A live upper buffer tank, 414 mm long, needs a cover that also carries the supply's sockets down onto its contact pins. From the tank's middle, 20 mm cap nuts stand at 190 mm on either side and must guide the cover; the pins are at x = -162, y = ±9.5 and at x = 162, y = 0, each with a socket above it that needs a clear 13 mm; and two combs may stand up beside the cover from 40.8 mm outward. It lies 7 mm above the rim on two supports 342 mm apart, with two acrylic ribs, 5 thick and 13 deep, cemented along its underside, and a hand may press its middle with 40 N in damp air over buffer at 50 °C; 300 a year.

The acrylic ribs are to be cemented on, so the lid is acrylic too, 412 x 76 x 5 mm, cut from clear sheet. The width leaves 2.8 mm to the combs on either side.

Two 21 mm holes drop over the cap nuts and centre the lid with 0.5 mm of play all round. They are countersunk to 25 mm from below, so the lid finds the nuts even when it comes down a few millimetres off. They cost a tool change but no second setup, since all other cuts go right through and the sheet can lie underside up; a lid that starts crooked would bend the pins. Three 13 mm holes pass the contacts.

On its own, a 5 mm plate would sag about 14 mm under 40 N at mid-span. The two ribs raise its stiffness about thirteenfold, and the sag falls to about 1 mm. So I keep the stock thickness and leave the stiffness to them.

The model, in OpenSCAD:

```openscad
// Lid.

$fn = 96;

POST_X = 190;
PIN_X = 162;
PIN_PAIR = 19.05;
RED_PINS = [-PIN_PAIR / 2, PIN_PAIR / 2];
BLACK_PINS = [0];
PINS = concat([for (y = RED_PINS) [-PIN_X, y]], [for (y = BLACK_PINS) [PIN_X, y]]);
LID_L = 412;
LID_W = 76;
LID_T = 5;
LID_R = 3;
LID_HOLE = 21;
LID_LEAD = 2;  // the cap nuts centre the lid 4 before the pins meet the sockets
BARB_ROOM = 13;
eps = 0.01;

// A flat piece on z = 0; holes are [x, y, diameter].
module plate(length, width, thickness, corner = 0, holes = []) {
    difference() {
        linear_extrude(thickness)
            offset(r = corner)
                square([length - 2 * corner, width - 2 * corner], center = true);
        for (h = holes)
            translate([h[0], h[1], -eps])
                cylinder(d = h[2], h = thickness + 2 * eps);
    }
}

// A through hole with a 45 degree lead-in at z = 0.
module post_hole() {
    translate([0, 0, -eps]) {
        cylinder(d = LID_HOLE, h = LID_T + 2 * eps);
        cylinder(r1 = LID_HOLE / 2 + LID_LEAD + eps, r2 = LID_HOLE / 2, h = LID_LEAD + eps);
    }
}

difference() {
    plate(LID_L, LID_W, LID_T, LID_R, [for (p = PINS) [p[0], p[1], BARB_ROOM]]);
    for (x = [-POST_X, POST_X])
        translate([x, 0, 0])
            post_hole();
}
```
